Corner upright for the welded base frames of a 350 kg workshop machine. Heights are from the post's lower end.

- Seven of a machine's eight posts stand on a 15 mm steel foot plate at 0. Each post carries a 40 x 40 mm table pad at 612 mm.
- Horizontal steel rails, 40 mm square, are welded to at least two adjacent faces. Their centre lines lie at 20 and 592 mm, on one post in eight also at 306 mm, and their outer faces must finish flush with the post.
- At most corners the M16 stud of a levelling foot rises through the plate on the post's centre line, up to 61 mm.
- On an uneven floor the machine may rest on two diagonal feet, which puts 1.7 kN on one post.
- Indoor workshop, with some oil and knocks.
- 96 are needed a year.

The foot's stud has to go up inside the post, so the post is hollow. A 40 x 40 mm tube matches the rails, which makes the faces flush and the welds straight.

The wall is 2.5 mm. The section is about 363 mm², so 1.7 kN gives 1,700 / 363 = 4.7 MPa. Strength is no issue. The 35 mm inside width leaves ample room round the M16 stud.

The material is mild steel S235, which welds to the rails and plates without special care. The post is sawn square to 612 mm and has no holes, because everything that meets it is welded. It is coated after welding, together with the frame.

The model, in build123d:

```python
"""Frame post, upright along z and built about its middle: its lower end, the brief's 0, is at z = -306."""

from build123d import *

RIGHT, LEFT, FAR, NEAR, UP, DOWN = (Vector(v) for v in ((1, 0, 0), (-1, 0, 0), (0, 1, 0), (0, -1, 0), (0, 0, 1), (0, 0, -1)))


class Room:
    """The room that a piece takes in the product. The piece is built about the room's middle."""

    def __init__(self, x, y, z):
        self.x, self.y, self.z = x, y, z
        (self.x0, self.x1), (self.y0, self.y1), (self.z0, self.z1) = x, y, z
        self.size = self.dx, self.dy, self.dz = [b - a for a, b in (x, y, z)]
        self.xm, self.ym, self.zm = [(a + b) / 2 for a, b in (x, y, z)]
        self.place = Pos(self.xm, self.ym, self.zm)
        # Sketch planes that read in the product's (x, y), (x, z) and (y, z)
        self.plan = Plane(self.at(0, 0, self.z0), RIGHT, UP)
        self.side = Plane(self.at(0, self.y1, 0), RIGHT, NEAR)
        self.front = Plane(self.at(self.x0, 0, 0), FAR, RIGHT)

    def at(self, x, y, z):
        return Vector(x - self.xm, y - self.ym, z - self.zm)


TUBE, TUBE_WALL, TUBE_CORNER = 40, 2.5, 4
REAR, FRAME_LENGTH = 286, 900
FRAME_Z = FRAME_LOW, FRAME_TOP = 118, 730
LOADER_FRAME = Room((REAR - 765, REAR), (0, FRAME_LENGTH), FRAME_Z)
length = LOADER_FRAME.dz
plane = Plane.XY
width = TUBE
wall = TUBE_WALL
corner = TUBE_CORNER

with BuildPart() as tube:
    with BuildSketch(plane):
        RectangleRounded(width, width, corner)
        RectangleRounded(width - 2 * wall, width - 2 * wall, corner - wall, mode=Mode.SUBTRACT)
    extrude(amount=length / 2, both=True)

result = tube.part
```
